Someone pushes a 36 kg disinfection tower by a removable handle. This upright links the grip to a socket on the tower's side. Heights start at the socket's floor.

- Socket: 20.6 mm square bore, 71 mm deep, with a floor to stand on.
- An M6 clamping screw comes through the socket's outer wall at 34 mm and enters a threaded core inside the upright.
- The grip's underside is at 610 mm and its centre at 620 mm.
- Push: 100 N at the grip, toward the tower. Assume the screw alone may have to resist it.
- It should go in either way round.
- Disinfectant and UV-C reach it. Quantity: 150 a year.

A 20 mm square tube slides into the socket with 0.6 mm of play and can't turn in it. Stock 304 tube with 2 mm walls needs only sawing to 610 mm and drilling, and stainless bears the cleaning.

The worst section is at the screw hole. There the push makes 100 N × 586 mm = 58.6 N·m. The tube less its two holes has a section modulus of about 514 mm³, so the stress is 114 MPa, before counting the core. Annealed 304 yields at about 205 MPa.

The 6.5 mm hole goes through both the inner and outer walls, 34 mm up, so the screw finds a hole whichever way round the handle is dropped in. The bore is 16 mm square, which takes a stock round bar as the core.

The part in CadQuery (millimetres):

```python
"""Handle post. Both walls are drilled, so that it goes in either way round."""

import cadquery as cq

SOCKET_Z = 135
HANDLE_PIN_Z = 169
HANDLE_HOLE = 6.5
POST_W = 20
POST_WALL = 2
TUBE_CORNER = 3
HANDLE_TOP = 765
POST_L = HANDLE_TOP - POST_W - SOCKET_Z


w = POST_W
wall = POST_WALL
length = POST_L

bore = (
    cq.Workplane("XY")
    .rect(w - 2 * wall, w - 2 * wall)
    .extrude(length)
    .edges("|Z")
    .fillet(TUBE_CORNER - wall)
)
pin_hole = (
    cq.Workplane("YZ", origin=(0, 0, HANDLE_PIN_Z - SOCKET_Z))
    .circle(HANDLE_HOLE / 2)
    .extrude(w, both=True)
)
tube = (
    cq.Workplane("XY")
    .rect(w, w)
    .extrude(length)
    .edges("|Z")
    .fillet(TUBE_CORNER)
    .cut(bore)
    .cut(pin_hole)
)

result = tube
```
